- Seals a round cable, 6.5 mm, where it leaves a small plastic cover on a motor. Water jets from any side; some oil.
- Datum: the cover's front face, mm inward, and the top of the flat sponge gasket below it, mm upward.
- Doorway: in a 2 mm wall, 8.6 wide, with a round top about the cable's axis, open at the bottom. The axis is 4.1 up.
- Inside: two ribs start at 5.6, and the roof is 10.1 up.
- The cover is lowered over cable and seal from above and presses both on the gasket.
- A separate anchor takes any pull on the cable.
- Yearly need: 20,000.

Three faces have to seal at once: cable, doorway and gasket. Nitrile rubber resists oil and gives way enough to do it with light squeeze.

The hole is 6.2 mm, so it grips the 6.5 mm cable all round. The part in the doorway is 8.9 mm wide against 8.6 mm, with the same round top and straight sides, so the cover slides down over it. Its flat underside lies on the gasket and closes the open bottom; 1 mm of rubber remains there below the cable.

Behind the wall the outline grows to an 11 mm collar, 3.4 mm long. It is too wide for the doorway, so the seal can't be drawn out, and the ribs keep it from moving inward. The collar's top is 9.6 mm up, clear of the roof.

Both outlines run straight along the cable, so a simple compression mould that opens that way forms them and the hole.

CAD program (CadQuery, mm):

```python
"""Lead grommet."""

import cadquery as cq

SIDE = 60
HALF = SIDE / 2
LEAD_D = 6.5
HOOD_L = 32
HOOD_GAP = 0.9
HOOD_WALL = 2
LEAD_H, OUTLET_W = 35, 8.6
GROMMET_W, GROMMET_L, GROMMET_FIT = 11, 3.6, 0.3  # width of the collar, and the room for it between wall and ribs; tight in the doorway and on the lead
OUTLET_Z = LEAD_H - HALF - HOOD_GAP


def outlet_outline(width, x):
    """A round-topped doorway about the lead."""
    return (
        cq.Workplane("YZ")
        .workplane(offset=x)
        .moveTo(-width / 2 - 0.1, 0)
        .lineTo(width / 2 + 0.1, 0)
        .lineTo(width / 2, OUTLET_Z)
        .threePointArc((0, OUTLET_Z + width / 2), (-width / 2, OUTLET_Z))
        .close()
    )


grommet = (
    outlet_outline(OUTLET_W + GROMMET_FIT, 0.4)
    .extrude(HOOD_WALL)
    .union(outlet_outline(GROMMET_W, HOOD_WALL + 0.1).extrude(GROMMET_L - 0.2))
    .cut(
        cq.Workplane("YZ")
        .center(0, OUTLET_Z)
        .circle((LEAD_D - GROMMET_FIT) / 2)
        .extrude(HOOD_L)
    )
)

result = grommet
```
